- Inner half of the cover round a walking frame's right ankle. Positions are backward / up from the ankle axis; depth is inward from the leg tube's plane, where the outer half begins.
- Link end inside: 31 mm wide, 16 mm deep, up to 97 mm above the axis, then a 25 mm tube. Its front flank has M3 threads 36 and 51 mm up, 8 mm deep.
- Outer half: posts for tapping screws at 31 / 62 and 30 / 86. Screws enter from the inner side.
- A 5 mm cable comes down behind the tube, at 21 mm back and 5 mm deep.
- Below the axis a block 12 mm deep swings 50° each way. The foot's frame, which also rolls, stays at least 35 mm from the axis.
- Splashes, and knocks from the wearer's own ankle: the shoe stands on this side, its middle 71 mm deep.
- 20 a year, without a mould.

The lid is a shallow shell, 25 mm deep with 1.5 mm walls. It is sintered in PA12, since 20 a year pay for no mould, then filled and painted.

Two bosses behind the front wall reach in to the link's flank and take M3 screws, which hold the lid by itself before the outer half goes on. Both bosses end 32 mm in front of the axis, and so root at least 0.5 mm deep in the wall. If they were 1 mm shorter, the upper one would stop up to 0.5 mm short of the wall and touch it only at its top edge, and the lower one would be joined over little more than half its end. Two 9.5 mm posts meet the outer half's posts. They are counterbored to 3 mm from the joint, so short tapping screws do, and their heads lie deep inside.

At the top a 4 mm collar closes round the tube, with a 27 mm opening for it and a slot behind for the cable.

From 6 mm above the axis downward the side wall is cut back to a low rim, because the block swings there. The inner face goes on as a round skin of 31 mm radius, which hides the block and stays at least 4 mm clear of the foot's frame.

CAD program (CadQuery, mm):

```python
"""Right ankle lid, drawn as the left one and mirrored at the end.

In the result x is forward and y up from the ankle axis, and z outward from the tube's plane, so the lid lies at negative z.
Until the mirroring, x is backward.
"""

import math
import cadquery as cq

TUBE_D = 25
SOCKET_W = 31
WALL = 1.5
FRONT_SCREW_Z = -8
ANKLE_NECK, ANKLE_NECK_Z = [(0, 0, 31), (36, 44, 12), (30, 90, 12), (-17, 90, 12), (-23, 50, 10)], -25
ANKLE_COLLAR, ANKLE_COLLAR_H = [(0, 0, 17.5), (22, -3, 10)], 4
ANKLE_SCREW_Y, ANKLE_POSTS = (36, 51), [(31, 62), (30, 86)]
CLEAR = 3.4


def hull(plane, circles, grow=0):
    """The outline wrapped round circles (x, y, r), which are listed anticlockwise."""
    circles = [(x, y, r + grow) for x, y, r in circles]
    normals = []
    for (ax, ay, ar), (bx, by, br) in zip(circles, circles[1:] + circles[:1]):
        way = math.atan2(by - ay, bx - ax)
        normals.append(way - math.acos((ar - br) / math.hypot(bx - ax, by - ay)))
    path = plane
    for k, (x, y, r) in enumerate(circles):
        before = normals[k - 1]
        turn = (normals[k] - before) % (2 * math.pi)
        start, middle, end = [
            (x + r * math.cos(a), y + r * math.sin(a)) for a in (before, before + turn / 2, before + turn)
        ]
        path = path.lineTo(*start) if k else path.moveTo(*start)
        path = path.threePointArc(middle, end)
    return path.close()


def ankle_body(inset):
    floor = ANKLE_NECK_Z + inset
    return (
        hull(cq.Workplane("XY", origin=(0, 0, floor)), ANKLE_NECK, -inset)
        .extrude(-floor)
        .faces("<Z")
        .edges()
        .fillet(5 - inset)
    )


def make_left_ankle_lid():
    top = ANKLE_NECK[2][1] + ANKLE_NECK[2][2]
    collar_top = cq.Workplane("XZ", origin=(0, top + ANKLE_COLLAR_H, 0))  # extrudes downward
    lid = (
        ankle_body(0)
        .union(hull(collar_top, ANKLE_COLLAR).extrude(ANKLE_COLLAR_H + 1))
        .cut(ankle_body(WALL))
    )

    # the foot swings here
    swing_z = ANKLE_NECK_Z + 4
    lid = lid.cut(
        cq.Workplane("XY", origin=(-60, -60, swing_z)).box(120, 66, -swing_z, centered=False)
    )

    tube = (
        cq.Workplane("XZ", origin=(0, top + ANKLE_COLLAR_H, 0))
        .circle((TUBE_D + 2) / 2)
        .extrude(ANKLE_COLLAR_H + 5)
    )
    # cable in
    cable = (
        cq.Workplane("XZ", origin=(0, top + ANKLE_COLLAR_H, 0))
        .center(17, -3)
        .slot2D(22, 12)
        .extrude(ANKLE_COLLAR_H + 5)
    )
    lid = lid.cut(tube).cut(cable)

    # counterbored bosses from the front wall in to the face that they are screwed to
    face = -SOCKET_W / 2
    screws = [(y, FRONT_SCREW_Z) for y in ANKLE_SCREW_Y]
    front = cq.Workplane("YZ", origin=(face, 0, 0)).pushPoints(screws)
    heads = cq.Workplane("YZ", origin=(face - 4, 0, 0)).pushPoints(screws)
    lid = (
        lid.union(front.circle(5).extrude(-(face + 33 - 1)))  # both root at least 0.5 deep in the wall
        .cut(front.circle(CLEAR / 2).extrude(-5))
        .cut(heads.circle(6.4 / 2).extrude(-40))
    )

    # the cover parts at the plane of the tubes
    lid = lid.cut(cq.Workplane("XY").box(300, 300, 50, centered=(True, True, False)))

    # the posts for its screws
    posts = cq.Workplane("XY").pushPoints(ANKLE_POSTS)
    post_heads = cq.Workplane("XY", origin=(0, 0, -3)).pushPoints(ANKLE_POSTS)
    return (
        lid.union(posts.circle(9.5 / 2).extrude(ANKLE_NECK_Z + 1))
        .cut(posts.circle(CLEAR / 2).extrude(-3))
        .cut(post_heads.circle(6.2 / 2).extrude(-40))
    )


result = make_left_ankle_lid().mirror("YZ")
```
